- Bottom tray of a portable ball machine with motors and a mains supply inside; 2,400 a year.
- Datum: ground z = 0, x across, y rearward; mm.
- Carries a steel floor plate, underside at z 55, on M5 screws at (±88, -45), (±88, 90) and (±135, -210).
- A shell laps 14 over its rim. The shell's edge is at z 96 in front and about 240 behind. Six M4 screws sit 7 above that edge, in flanged brass inserts pressed from inside into 5.5 mm holes in the tray's wall.
- Plan at z 90: 388 wide, y -342 to 163.
- Clears two wheels, 200 x 46, at x ±158 on a 12 mm axle at y 100, z 100.
- Clears a spinning wheel, 125 x 50, in the middle, which comes down to z 36 near y -177.
- Stands on two 38 mm feet with tops at z 21, at (±56, -155); up to 165 N each.
- Two 8 mm hexagon standoffs pass the rear wall at x ±38, z 103.
- Rain that gets in must run out.

A deep tray with curved sides, 2,400 times a year, suits injection moulding. ABS is tough enough for gravel, and the V0 grade is for the electrics inside. Walls are 3 mm with 1 degree of draft.

The main floor's underside lies at z 48. Only a belly under the spinning wheel goes down to 21, which leaves 12 mm below the tread and gives the feet their seat. Its sides lean 20 degrees from upright.

Ribs 4 mm high and six bosses carry the floor plate and keep it out of standing water. Seven 8 mm drains empty the belly and the bays between and behind the cross ribs.

The wheel wells leave about 20 mm above the tyres and at least 8 beside them. Floor holes are moulded. The holes in the side and rear walls are drilled in a jig afterwards, so the mould needs no slides for them.

CAD program (build123d, mm):

```python
"""Base."""

from functools import cache
from math import acos, atan2, cos, degrees, hypot, radians, sin, tan
from build123d import *

WALL = 3
DRAFT = 1
BASE_BACK = 163
BODY_FLAT = 70
BASE_ROW, BASE_ROW_Z = (194, -342, -74, 2.8, 2.9), 90
SKIRT_EDGE = (96, 96, 96, 98, 103, 117, 154, 208, 240, 246, 243, 241, 240)
SKIRT_LAP = 14
SKIRT_GAP = 0.3
STATIONS = 36
AROUND = range(STATIONS + 1)
BASE_Z, BASE_ROUND = 48, 8
BELLY_Z, BELLY_W, BELLY_FRONT, BELLY_BACK, BELLY_DRAFT = 21, 196, -280, -70, 20
ARCH, ARCH_ROUNDS, ARCH_X = ((-130, 40), (-26, 62), (-14, 221), (260, 221)), (55, 105), 124  # wheel well, seen from the side
NOTCH_STATIONS, NOTCH_W, NOTCH_TOPS, NOTCH_DEEP = (13.4, 11.35, 9.3), 36, (86, 78, 72), 11
EDGE_STATIONS, EDGE_SCREW_H = (6.2, 18.1, 33), 7  # the shell's screws
RIB_H, RIB_T, RIB_X, RIB_YS = 4, 2, 105, (-20, 65, 125)
BASE_SCREWS = [(side * x, y) for x, y in ((88, -45), (88, 90), (135, -210)) for side in (-1, 1)]
FEET = [(-56, -155), (56, -155)]
BELLY_ROUND, BELLY_EDGE = 50, 9
DRAIN_D, BELLY_DRAINS, FLOOR_DRAINS = 8, [(side * 30, y) for y in (-245, -125) for side in (-1, 1)], [(0, y) for y in (22, 95, 145)]  # one in each bay of the ribs
AXLE_Y = 100
AXLE_D = 12
WHEEL_D = 200
AXLE_Z = WHEEL_D / 2
FLOOR_Z = BASE_Z + WALL + RIB_H
FRAME_BACK = 137
FLOOR_FRONT = -232
CLEAR = {3: 3.4, 4: 4.5, 5: 5.5, 6: 6.6}
INSERT_HOLE = 5.5
OUTER_Z = 84
OUTER_TOP = 426
CLAMP_H = 38
CLAMP_SCREW_X = 38
CLAMP_ZS = (OUTER_Z + CLAMP_H / 2, OUTER_TOP - CLAMP_H / 2)


def slope(angle):
    return tan(radians(angle))


def smooth(xs, ys, x):
    """A smooth curve through the given values, straight beyond its ends."""
    last = len(xs) - 1
    rate = lambda i: (ys[min(i + 1, last)] - ys[max(i - 1, 0)]) / (xs[min(i + 1, last)] - xs[max(i - 1, 0)])
    if not xs[0] < x < xs[last]:
        end = 0 if x <= xs[0] else last
        return ys[end] + rate(end) * (x - xs[end])
    i = sum(x > v for v in xs) - 1
    h = xs[i + 1] - xs[i]
    t = (x - xs[i]) / h
    return (1 + 2 * t) * (1 - t) ** 2 * ys[i] + t * (1 - t) ** 2 * h * rate(i) + t * t * (3 - 2 * t) * ys[i + 1] + t * t * (t - 1) * h * rate(i + 1)


def line(values, k):
    """A style line's value at station k."""
    return smooth(range(-1, len(values) + 1), (values[1], *values, values[-2]), k * (len(values) - 1) / STATIONS)


def plan(row, flat, back, k):
    """Point and outward normal of a level section at station k."""
    half, front, mid, nose, tail = row
    turn = radians(180 * k / STATIONS)
    length, n, flat = (mid - front, nose, 0) if 2 * k < STATIONS else (back - mid, tail, flat)
    reach = (abs(sin(turn)) ** n + abs(cos(turn)) ** n) ** (-1 / n)
    u, v = reach * abs(sin(turn)), reach * cos(turn)
    normal = Vector(u ** (n - 1) / (half - flat), (-1 if v > 0 else 1) * abs(v) ** (n - 1) / length)
    return Vector(flat + (half - flat) * u, mid - length * v), normal.normalized()


def base_back(z):
    return BASE_BACK + (z - BASE_ROW_Z) * slope(DRAFT)


def on_base(k, z, out=0.0):
    spot, normal = plan(BASE_ROW, BODY_FLAT, BASE_BACK, k)
    return spot + normal * (out + (z - BASE_ROW_Z) * slope(DRAFT)) + Vector(0, 0, z)


def above_edge(k, distance):
    """Height of a line that runs parallel to the skirt's edge."""
    a, b = max(k - 1, 0), min(k + 1, STATIONS)
    climb = (line(SKIRT_EDGE, b) - line(SKIRT_EDGE, a)) / (on_base(b, 0) - on_base(a, 0)).length
    return line(SKIRT_EDGE, k) + distance * hypot(1, climb)


def on_skirt(k, z, wall=0.0):
    """The shell's skirt, which laps over the base."""
    return on_base(k, z, SKIRT_GAP + WALL - wall + (above_edge(k, SKIRT_LAP) - z) * 2 * slope(DRAFT))


def ring(point):
    return [point(k) for k in AROUND]


def level(points, z):
    return [Vector(p.X, p.Y, z) for p in points]


def shrunk(points, factor):
    return [Vector(p.X * factor, p.Y * factor, p.Z) for p in points]


def skin(*bands):
    """A solid lofted band by band through rings (one side each, mirrored here); its first and last ring are level."""
    def wire(half):
        points = [Vector(-p.X, p.Y, p.Z) for p in half[:0:-1]] + half
        way = Vector(half[-1].X - half[-2].X, 0, 0)
        return Wire([Edge.make_spline(points, [way, way], parameters=list(range(len(points))), scale=False), Edge.make_line(points[-1], points[0])])
    faces = [face for band in bands for face in Shell.make_loft([wire(r) for r in band], ruled=len(band) == 2).faces()]
    return Solid(Shell([Face(wire(bands[0][0])), *faces, Face(wire(bands[-1][-1]))]))


def steps(*rings):
    return [[a, b] for a, b in zip(rings, rings[1:])]


def closed_off(edge, z):
    """Bands that close a wavy edge: inward, then on to a level ring."""
    inside = shrunk(edge, 0.9)
    return steps(edge, inside, level(inside, z))


@cache
def base_bands(wall=0):
    """The base from its floor up to its top edge: outside, or inside with a wall."""
    r = BASE_ROUND - wall
    heel = [ring(lambda k: on_base(k, BASE_Z + BASE_ROUND - r * cos(radians(a)), r * sin(radians(a)) - BASE_ROUND)) for a in (15, 37, 59, 81)]
    heel[0] = level(heel[0], BASE_Z + wall)
    return [heel, [heel[-1], ring(lambda k: on_base(k, above_edge(k, SKIRT_LAP + wall), -wall))]]


X, Y, Z = Vector(1, 0, 0), Vector(0, 1, 0), Vector(0, 0, 1)
SIDES = (-1, 1)


def outline(*corners, radius=0):
    with BuildSketch() as sketch:
        with BuildLine():
            Polyline(*corners, close=True)
        make_face()
        if radius:
            fillet(sketch.vertices(), radius)
    return sketch.sketch


def lobes(*circles):
    """The outline that a band takes round circles (x, y, radius), listed anticlockwise."""
    ways = [degrees(atan2(b[1] - a[1], b[0] - a[0]) - acos((a[2] - b[2]) / hypot(b[0] - a[0], b[1] - a[1]))) for a, b in zip(circles, (*circles[1:], circles[0]))]
    rim = lambda c, angle: Vector(c[0], c[1]) + X.rotate(Axis.Z, angle) * c[2]
    with BuildSketch() as sketch:
        with BuildLine():
            for i, circle in enumerate(circles):
                ThreePointArc(rim(circle, ways[i - 1]), rim(circle, ways[i - 1] + (ways[i] - ways[i - 1]) % 360 / 2), rim(circle, ways[i]))
                Line(rim(circle, ways[i]), rim(circles[(i + 1) % len(circles)], ways[i]))
        make_face()
    return sketch.sketch


def taper(size, z0, z1, corner=0, draft=DRAFT, at=(0, 0)):
    """A block of that size at z0, which narrows by its draft on the way to z1."""
    with BuildPart() as part:
        for z in (z0, z1):
            less = abs(z - z0) * slope(draft)
            with BuildSketch(Plane.XY.offset(z)), Locations(at):
                RectangleRounded(size[0] - 2 * less, size[1] - 2 * less, corner - less) if corner else Rectangle(size[0] - 2 * less, size[1] - 2 * less)
        loft(ruled=True)
    return part.part


def bores(plane, places, d, depth=400):
    """Holes of diameter d square to a plane, reaching depth to both sides of it."""
    return [Solid.make_cylinder(d / 2, 2 * depth, Plane(plane.from_local_coords((*p, -depth)), plane.x_dir, plane.z_dir)) for p in places]


def wire(d, start, heading, path):
    """Round wire bent in the xy plane: straights, and bends to the left as (angle, radius)."""
    with BuildPart() as part:
        with BuildLine() as centre:
            here, way = Vector(start), heading
            for step in path:
                leg = JernArc(here, way, step[1], step[0]) if isinstance(step, tuple) else Line(here, here + way * step)
                here, way = leg @ 1, leg % 1
        with BuildSketch(Plane(origin=start, z_dir=heading)):
            Circle(d / 2)
        sweep(path=centre.line)
    return part.part


def edge_screws(surface):
    """Where the shell's edge screws pass through a surface, square to the skirt."""
    for k in EDGE_STATIONS:
        z = above_edge(k, EDGE_SCREW_H)
        along = on_skirt(min(k + 0.1, STATIONS), z) - on_skirt(k - 0.1, z)
        way = along.cross(Z).normalized()
        spot = on_skirt(k, z) + way * (surface(k, z) - on_skirt(k, z)).dot(way)
        for side in SIDES:
            yield Plane(origin=(side * spot.X, spot.Y, z), z_dir=(side * way.X, way.Y, 0))


def drilled(holes):
    return [bores(plane.offset(-depth / 2), [(0, 0)], d, depth / 2 + 1.5)[0] for plane, d, depth in holes]


def belly(wall):
    size = (BELLY_W - 2 * wall / cos(radians(BELLY_DRAFT)), BELLY_BACK - BELLY_FRONT - 2 * wall / cos(radians(BELLY_DRAFT)))
    more = 2 * (1 + wall) * slope(BELLY_DRAFT)
    with BuildPart() as part:
        add(taper((size[0] + more, size[1] + more), BASE_Z + 1 + wall, BELLY_Z + wall, BELLY_ROUND - wall + more / 2, BELLY_DRAFT, (0, (BELLY_FRONT + BELLY_BACK) / 2)))
        fillet(part.edges().group_by(Axis.Z)[0], BELLY_EDGE - wall)
    return part.part


def recesses(wall):
    """The wheel well and the three notches of one side."""
    with BuildPart() as arch:
        with BuildSketch(Plane.YZ.offset(ARCH_X - 10)) as side:
            add(outline(*ARCH, (ARCH[-1][0], 0), (ARCH[0][0], 0)))
            for corner, radius in zip(ARCH[1:3], ARCH_ROUNDS):
                fillet(side.vertices().sort_by_distance((*corner, 0))[0], radius)
            if wall:
                offset(amount=wall)
        extrude(amount=120)
        split(bisect_by=Plane((ARCH_X - wall, 0, BASE_Z), z_dir=X.rotate(Axis.Y, DRAFT)))
    yield arch.part
    for k, top in zip(NOTCH_STATIONS, NOTCH_TOPS):
        spot = on_base(k, BASE_Z - 6, -NOTCH_DEEP - wall)
        way = (on_base(k, spot.Z) - spot).normalized()
        with BuildPart() as notch:
            with BuildSketch(Plane(spot, x_dir=Z.cross(way), z_dir=way - Z * slope(4))):
                crown = NOTCH_W / 2 - 2
                add(lobes((0, top - spot.Z - crown, crown + wall), (0, -NOTCH_W / 2, NOTCH_W / 2 + 1 + wall)))
            extrude(amount=30, dir=way)
        yield notch.part


def less_recesses(body, wall):
    cuts = list(recesses(wall))
    return body.cut(*cuts).cut(*(cut.mirror(Plane.YZ) for cut in cuts))


def base_room():
    bands, floor = base_bands(WALL), BASE_Z + WALL
    with BuildPart() as room:
        add(less_recesses(skin(*bands, [bands[-1][-1], level(bands[-1][-1], 310)]), WALL))
        add(belly(WALL))
        ribs = [((RIB_T, FRAME_BACK - FLOOR_FRONT), (side * RIB_X, (FRAME_BACK + FLOOR_FRONT) / 2)) for side in SIDES] + [((2 * RIB_X, RIB_T), (0, y)) for y in RIB_YS]
        add([taper(size, floor - 1, FLOOR_Z, at=at) for size, at in ribs], mode=Mode.SUBTRACT)
        add([Solid.make_cone(6, 5.7, RIB_H + 1, Plane((x, y, floor - 1))) for x, y in BASE_SCREWS], mode=Mode.SUBTRACT)
    return room.part


def base_pins():
    """Moulded holes: for screws, and to let rain out."""
    patterns = ((BASE_SCREWS, CLEAR[5], BASE_Z, FLOOR_Z - BASE_Z), (FEET, CLEAR[5], BELLY_Z, WALL), (BELLY_DRAINS, DRAIN_D, BELLY_Z, WALL), (FLOOR_DRAINS, DRAIN_D, BASE_Z, WALL))
    return [Solid.make_cylinder(d / 2, high, Plane((x, y, z))) for places, d, z, high in patterns for x, y in places]


def base_holes():
    """Drilled after moulding: (face, diameter, depth)."""
    return [*((plane, INSERT_HOLE, WALL) for plane in edge_screws(on_base)),
            *((Plane((side * CLAMP_SCREW_X, base_back(CLAMP_ZS[0]), CLAMP_ZS[0]), z_dir=Y), 13, WALL) for side in SIDES),
            *((Plane((side * (ARCH_X + (AXLE_Z - BASE_Z) * slope(DRAFT)), AXLE_Y, AXLE_Z), z_dir=X * side), AXLE_D + 1, WALL) for side in SIDES)]


bands = base_bands()
with BuildPart() as base:
    add(less_recesses(skin(*bands, *closed_off(bands[-1][-1], 300)), 0))
    add(belly(0))
    add(base_room(), mode=Mode.SUBTRACT)
    add([*base_pins(), *drilled(base_holes())], mode=Mode.SUBTRACT)

result = base.part
```
